On one side of a robot's wrist, three spur gears run in oil and need a cover that also carries their outer ends. Take the wrist's bending axis and the fork's flat face as datum. Round that axis the face has an 85 mm bore, 87 across its chamfer, which the cover must close. Shafts at 0 and 88 mm behind end in bearings 10 × 22 × 6, which lie 10 to 16 mm out from the face. Midway, a 60 mm idler turns on a fixed 10 mm pin that takes 260 N. The gears reach 9 mm out. The fork has two 6 mm dowels, 8 mm ahead and 50.4 to either side. It has nine M5 threads: five on a 51 mm radius at 0°, ±54° and ±108°, two 70 behind and 36 to either side, two 122 behind and 20 to either side. Hosed outside; 1,500 a year.

Because it holds three gear centres, this is a bearing plate as much as a lid. I gravity die-cast it in A356 as a pear-shaped dish, about 190 × 118 mm, which follows the fork's bore and the gears behind it, and leaves the mould in one pull.

The floor lies 10 mm out from the face, just clear of the gears. It is 10 mm thick, so that the bearings can be sunk into it. Their 22 mm seats are 6.3 deep, with 0.3 for a shim. The rear seat has 3.2 mm of metal behind it, the front one 4.7 under a low boss. The idler's pin is pressed into a 10 mm hole.

Seats, pin hole and two dowel holes are all cut from the inner side. The dowel holes are reamed to 6.02 mm, so that the cover slips on yet returns to its place. The screw heads sit in open pockets, on 12 mm of metal. Liquid gasket on the rim keeps the oil in and the hose water out; a sheet gasket would shift the bearings outward.

The model, in build123d:

```python
"""Wrist cover. The y axis is the wrist's bending axis, the fork's flat face lies at y = 80, and x points ahead."""

import math
from collections import namedtuple
from build123d import *

DRAFT, STOCK, LEAD_IN = 1.5, 3, 0.8
OVER_DOWEL = 6.02  # stock oversize reamer, for the piece that slips over two pressed dowels
PITCH = {3: 0.5, 4: 0.7, 5: 0.8, 6: 1, 8: 1.25, 10: 1.5, 12: 1.75, 16: 1.5, 20: 1.5, 25: 1.5, 32: 1.5}  # from M16 on they are fine: plugs and glands
CLEARANCE = {3: 3.4, 4: 4.5, 5: 5.5, 6: 6.6, 8: 9, 10: 11, 12: 13.5, 16: 18.5}
SHIM = 0.3
MIDDLE = [(0, 0)]


def polar(radius, angles, centre=(0, 0)):
    return [(centre[0] + radius * math.cos(math.radians(a)), centre[1] + radius * math.sin(math.radians(a))) for a in angles]


def oblong(u0, u1, v0, v1, radius=0):
    return [(u0, v0, radius), (u1, v0, radius), (u1, v1, radius), (u0, v1, radius)]


def sign(side):
    return -1 if side[0] == "-" else 1


def point(side, level, spot=(0, 0)):
    """The point at that level on an axis; spot gives the other two coordinates in the order x, y, z."""
    xyz = list(spot[:2])
    xyz.insert("XYZ".index(side[-1]), level)
    return Vector(*xyz)


def seat(side, level=0, spot=(0, 0)):
    """A place whose z points to that side."""
    return Location(Plane(point(side, level, spot), x_dir=point(side, 0, (1, 0)), z_dir=point(side, sign(side))))


def across(axis, level):
    return {"X": Plane.YZ.offset(level), "Y": Plane.XZ.offset(-level), "Z": Plane.XY.offset(level)}[axis[-1]]


def outline(corners, plane=Plane.XY):
    """A face through corners (u, v) or (u, v, corner radius)."""
    with BuildSketch() as sketch:
        with BuildLine():
            Polyline(*[c[:2] for c in corners], close=True)
        make_face()
        for corner in corners:
            if corner[2:] and corner[2]:
                fillet(sketch.vertices().sort_by_distance((*corner[:2], 0))[0], corner[2])
    return plane * sketch.sketch.face()


def turned(profile, place=Location(), mode=Mode.ADD):
    """Revolves corners (diameter, height) or (diameter, height, radius) about the z of place."""
    with BuildPart() as part:
        revolve(outline([(c[0] / 2, *c[1:]) for c in profile], Plane.XZ), Axis.Z)
    add(place * part.part, mode=mode)


def drafted(corners, axis, start, end, edge=0, draft=DRAFT):
    """A solid that narrows from the parting at start to its end, whose edge is rounded."""
    face = outline(corners, across(axis, start))
    face = face if face.normal_at().dot(point(axis, end - start)) > 0 else -face
    with BuildPart() as part:
        extrude(face, abs(end - start), taper=draft)
        if edge:
            fillet(part.faces().sort_by(Axis((0, 0, 0), face.normal_at()))[-1].edges(), edge)
    return part.part


def boss(side, start, end, spots, diameter, edge=2, draft=2, mode=Mode.ADD):
    """Round cast bosses; diameter holds at their end."""
    height = abs(end - start)
    for spot in spots:
        turned([(0, 0), (diameter + 2 * height * math.tan(math.radians(draft)), 0), (diameter, height, edge), (0, height)], seat(side, start, spot), mode)


Cut = namedtuple("Cut", "kind side level spots d depth cored", defaults=[0])


def tap_drill_depth(cut):
    return cut.depth + 3 * PITCH[cut.d]


def machine(*cuts):
    tools = []
    for cut in cuts:
        if cut.kind == "rim":
            tools.append(Solid.extrude(outline(cut.spots, across(cut.side, cut.level)), point(cut.side, sign(cut.side) * cut.depth)))
            continue
        if cut.kind == "back":
            (u0, v), (u1, _) = cut.spots
            swept = outline(oblong(u0 - cut.d / 2, u1 + cut.d / 2, v - cut.d / 2, v + cut.d / 2, cut.d / 2 - 0.01), across(cut.side, cut.level))
            tools.append(Solid.extrude(swept, point(cut.side, -sign(cut.side) * cut.depth)))
            continue
        if cut.kind == "side":
            (u0, v), (u1, _) = cut.spots
            swept = outline([(u0, v - cut.d / 2), (u1 + cut.d / 2, v - cut.d / 2, cut.d / 2), (u1 + cut.d / 2, v + cut.d), (u0, v + cut.d)], across(cut.side, cut.level))
            tools.append(Solid.extrude(swept, point(cut.side, sign(cut.side) * cut.depth)))
            continue
        wall = [(cut.d, 0), (cut.d, cut.depth if cut.kind == "face" else -cut.depth)]
        if cut.kind == "tap":
            wall += [(cut.d - PITCH[cut.d], -cut.depth), (cut.d - PITCH[cut.d], -tap_drill_depth(cut))]
        elif cut.kind == "drill" and cut.cored:
            wall.append((cut.cored, -cut.depth - 0.3 * (cut.d - cut.cored)))
        elif cut.kind == "sink":
            wall[:1] = [(cut.cored, 0), (cut.d, (cut.d - cut.cored) / 2)]
        elif cut.kind in ("bore", "ream") and cut.d > 8:
            wall[:1] = [(cut.d + 2 * LEAD_IN, 0), (cut.d, -LEAD_IN)]
        hole = Solid.revolve(outline([(d / 2, z) for d, z in [(0, 0), *wall, (0, wall[-1][1])]], Plane.XZ), 360, Axis.Z)
        tools += [seat(cut.side, cut.level, spot) * hole for spot in cut.spots]
    add(tools, mode=Mode.SUBTRACT)


def scallops(spots, shift, headings):
    """The centres of a cover's screw pockets, which open toward its edge."""
    return [polar(shift, [heading], spot)[0] for spot, heading in zip(spots, headings)]


COVER_FACE = 80
CROSS_SHAFT = (-88, 0)
PEAR = [(-132, -30, 14), (-132, 30, 14), (-12, 59, 56), (58, 58, 57), (58, -58, 57), (-12, -59, 56)]
COVER_ANGLES = (-108, -54, 0, 54, 108)
COVER_SCREWS = polar(51, COVER_ANGLES) + [(x, way * z) for x, z in ((-70, 36), (-122, 20)) for way in (1, -1)]
COVER_DOWELS = polar(51, (-81, 81))
COVER_FLOOR, COVER_TOP, IDLER = 90, 100, (CROSS_SHAFT[0] / 2, 0)
WRIST_COVER_CUTS = [
    Cut("rim", "-Y", COVER_FACE, oblong(-145, 80, -80, 80, 26), 50, 4, 80),
    Cut("face", "-Y", COVER_FLOOR, [(0, 0), IDLER, CROSS_SHAFT], 28, 2),
    Cut("bore", "-Y", COVER_FLOOR, [(0, 0), CROSS_SHAFT], 22, 6 + SHIM),
    Cut("pocket", "-Y", COVER_FLOOR + 6, [(0, 0), CROSS_SHAFT], 16, 0.8),
    Cut("bore", "-Y", COVER_FLOOR, [IDLER], 10, 7),
    Cut("drill", "-Y", COVER_FACE, COVER_SCREWS, CLEARANCE[5], 16),
    Cut("ream", "-Y", COVER_FACE, COVER_DOWELS, OVER_DOWEL, 8),
    Cut("face", "+Y", COVER_FACE + 12, scallops(COVER_SCREWS, 3.5, (*COVER_ANGLES, 105, -105, 140, -140)), 18, 10),
]


def wrist_cover_blank():
    with BuildPart() as part:
        add(drafted(PEAR, "Y", COVER_FACE - STOCK, COVER_TOP, 11, draft=2))
        boss("+Y", COVER_TOP - 1, COVER_TOP + 1.5, MIDDLE, 30, 0, 30)
    return part.part


def wrist_cover_room():
    return drafted([(-106, -18, 16), (-106, 18, 16), (-70, 20), (-58, 31, 8), (-8, 45, 40), (44, 44, 43), (44, -44, 43), (-8, -45, 40), (-58, -31, 8), (-70, -20)], "Y", COVER_FACE - 4, COVER_FLOOR - 0.3, draft=2)


blank = wrist_cover_blank()
cores = [wrist_cover_room()]
cuts = WRIST_COVER_CUTS

with BuildPart() as part:
    add(blank, clean=False)
    for core in cores:
        add(core, mode=Mode.SUBTRACT, clean=False)
    machine(*cuts)

result = part.part
```
